This ring closes the top of a stack of vaned stators in a vacuum pump and passes the clamping force down to them. Heights are from the top face of the uppermost stator.

That stator is two loose halves, 0.61 mm thick and 133 mm across, to be pressed between 128 and 133 mm diameter. Under it stands another ring, 133 mm across at the top, with a ledge out to 135.9 mm at 2.11 mm below datum. The aluminium casing has a 136 mm bore. A fixed flat face lies 17.79 mm above datum. Against it an O-ring, 131 mm bore and 2 mm cord, must be squeezed to 1.5 mm; it then pushes with about 1 kN.

Inside, blade tips 126 mm across run at 60,000 rpm and can swing 0.25 mm in a knock. The ring has to keep the halves together and centred. Make 2,000 a year, clean enough for high vacuum.

The rubber should take up the tolerances, so nothing else may touch the face above. The ring is 17.29 mm high, 0.5 mm short of it. Its outer shelf lies at 16.29 mm, which leaves exactly 1.5 mm for the cord. A lip 1 mm high and 130.8 mm across keeps the O-ring from sliding inward.

Below datum a skirt with a 133.1 mm bore reaches down 1.81 mm. It gathers the two stator halves and centres on the ring beneath, but ends 0.3 mm above that ring's ledge, so the whole 1 kN goes through the stator's rim.

The 128 mm bore clears the tips by 1 mm and matches the band to be pressed. The 135.9 mm outside slides into the casing. The ring is turned from 6061-T6 and left bare; it grows with the aluminium casing when hot, and bare metal is easily cleaned for vacuum.

CAD program (build123d, mm):

```python
"""Top spacer."""

from build123d import *

HEIGHT = 195
EDGE = 0.4
LIP = 8
BORE = 136
SLIP = 0.1
ROTOR_Z = 108
BLADE_GAP = 0.8
LOW_ROW, MID_ROW, TOP_ROW = (84, 3, 26, 29, 18, 0.8, 4.6), (66, 5, 22, 40, 22, 1, 7), (56, 10, 14, 50, 28, 1.2, 7)
ROWS = [LOW_ROW] * 4 + [MID_ROW] * 2 + [TOP_ROW]
ROW_Z = [sum(a[1] + b[6] for a, b in zip(ROWS[:k], ROWS[1:])) for k in range(len(ROWS))]
SHEET = 0.61
STACK_D, STACK_BORE = BORE - SLIP, 128
NEST_D, NEST, NEST_GAP = 133, 1.5, 0.3  # each spacer's skirt gathers the stator halves and centres on the ring below
STATOR_Z = [ROTOR_Z + z + row[1] + BLADE_GAP for z, row in zip(ROW_Z, ROWS[:-1])]
ELASTIC_D, ELASTIC_T, ELASTIC_LIP = 130.8, 1.5, 1  # a cord of 2, so squeezed, clamps the rim of every stator with about 1 kN
SPIDER_T = 10
SPIDER_Z = HEIGHT - LIP - SPIDER_T


def section(*points):
    """Half the section of a turned piece."""
    with BuildSketch(Plane.XZ) as half:
        Polygon(*[(d / 2, z) for d, z, *_ in points], align=None)
        for d, z, size in (p for p in points if len(p) == 3):
            chamfer(half.vertices().sort_by_distance((d / 2, z))[0], size)
    return half.sketch


height = SPIDER_Z - ELASTIC_T + ELASTIC_LIP - STATOR_Z[-1] - SHEET
stator = SHEET
spigot_d = ELASTIC_D
spigot = ELASTIC_LIP

skirt = NEST_GAP - NEST - stator
with BuildPart() as ring:
    revolve(section((STACK_BORE, 0), (NEST_D + SLIP, 0), (NEST_D + SLIP, skirt, 0.5), (STACK_D, skirt), (STACK_D, height - spigot, EDGE),
                    (spigot_d, height - spigot), (spigot_d, height), (STACK_BORE, height)), Axis.Z)

result = ring.part
```
